- Housing of a laboratory tap: a turning key inside it opens, throttles and shuts the flow.
- Datum: where the vertical flow axis crosses the level key axis. x runs toward the key's handle.
- Key: greased ground glass cone, 1:10, 14.5 mm across at x = +16 and 12.9 mm at 0. It reaches from x = −12 to +17.3, has a 4 mm cross bore at 0, and may sink 1.5 mm toward −x as it wears.
- Washer: 16.5 mm across with a 10.5 mm hole, pressed flat on the end at x = −16 with 15 N, and sliding there.
- 32 mm up: vessel, 18.0 mm outside, 12.6 mm bore.
- 24 mm down: outlet tube, 9.5 mm outside, 6.5 mm bore.
- Both are borosilicate glass 3.3; joints solvent-tight.
- Side knock: 50 N at x = 28.5, 19 mm down.
- 5,000 a year; 121 °C when sterilised.

Two glass neighbours and a ground glass key call for the same borosilicate 3.3, fused at both ends. The barrel is tooled from heavy tube, and its two arms are sealed on and blown through.

The arms place the seams 32 and 24 mm from the key's axis. That keeps the later flame off the seat, so the seat can be ground while the piece is loose.

The seat runs the full 32 mm, open at both ends, so the key still has seat under it after sinking 1.5 mm. Lead-ins of 0.5 mm blunt both mouths. The wall is about 2.5 mm, with beads of 19.5 and 22.5 mm to stiffen the ends.

Both ports are 4 mm at the seat, like the key's bore. They widen to 12.6 mm above and 6.5 mm below, to meet their neighbours. Fillets of 1.5 mm round the arms' roots. In a knock the upper one is bent hardest about 22.5 mm above the key's axis: 50 × 41.5 / 148 mm³ = 14 MPa.

The part in CadQuery (millimetres):

```python
"""Barrel. Origin at the brief's datum, but z runs toward the key's handle (the brief's x) and x points up, to the vessel."""

import cadquery as cq

TAPER = 1 / 10  # ground cones, on the diameter
STEM_SEAM = 54
KEY_Z = 78
CONE_SEAM = 110
LEAD_IN = 0.5
CONE_R = 9
CONE_BORE_R = 6.3
STEM_D = 9.5
STEM_WALL = 1.5
SEAT_D, BARREL_HALF, BORE_D = 14.5, 16, 4
BARREL_OUTER = [(8.2, -BARREL_HALF), (9.75, -14.8, 1.5), (9.75, -11.5, 1.5), (8.4, -10.3, 1), (9.4, 9.8, 1),
                (11.25, 10.8, 1.2), (11.25, 14.8, 1.5), (8.6, BARREL_HALF)]
# section planes: local x is the radius, local y runs out along the arm
UPPER_ARM = cq.Plane(origin=(0, 0, 0), xDir=(0, 1, 0), normal=(0, 0, -1))
LOWER_ARM = cq.Plane(origin=(0, 0, 0), xDir=(0, 0, 1), normal=(0, -1, 0))
ARM_ROOT, ARM_UP, ARM_DOWN, SEAL_FILLET = 5, CONE_SEAM - KEY_Z, KEY_Z - STEM_SEAM, 1.5
UPPER_OUTER = [(5.3, ARM_ROOT), (6.5, 24, 25), (CONE_R, ARM_UP)]
UPPER_INNER = [(BORE_D / 2, 0), (BORE_D / 2, 9, 5), (CONE_BORE_R, ARM_UP - 2, 5), (CONE_BORE_R, ARM_UP)]
LOWER_OUTER = [(STEM_D / 2, ARM_ROOT), (STEM_D / 2, ARM_DOWN)]
LOWER_INNER = [(BORE_D / 2, 0), (BORE_D / 2, 10, 5), (STEM_D / 2 - STEM_WALL, ARM_DOWN)]


def seat_r(z):
    return (SEAT_D + TAPER * (z - BARREL_HALF)) / 2


def seat():
    small, large = ((seat_r(z) + LEAD_IN, z) for z in (-BARREL_HALF, BARREL_HALF))
    return [small, *((seat_r(z), z) for z in (LEAD_IN - BARREL_HALF, BARREL_HALF - LEAD_IN)), large]


def turned(profile, plane="XZ"):
    """The solid between a profile and the local y axis of its plane."""
    points = [row[:2] for row in profile] + [(0, profile[-1][1]), (0, profile[0][1])]
    section = cq.Sketch().polygon(points + points[:1])
    for r, z, radius in (row for row in profile if len(row) == 3):
        section = section.vertices(cq.selectors.NearestToPointSelector((r, z, 0))).fillet(radius).reset()
    return cq.Workplane(plane).placeSketch(section).revolve(360, (0, 0, 0), (0, 1, 0))


barrel = (
    turned(BARREL_OUTER)
    .union(turned(UPPER_OUTER, UPPER_ARM))
    .union(turned(LOWER_OUTER, LOWER_ARM))
    .edges("%BSPLINE")
    .fillet(SEAL_FILLET)
    .cut(turned(seat()))
    .cut(turned(UPPER_INNER, UPPER_ARM))
    .cut(turned(LOWER_INNER, LOWER_ARM))
)

result = barrel
```
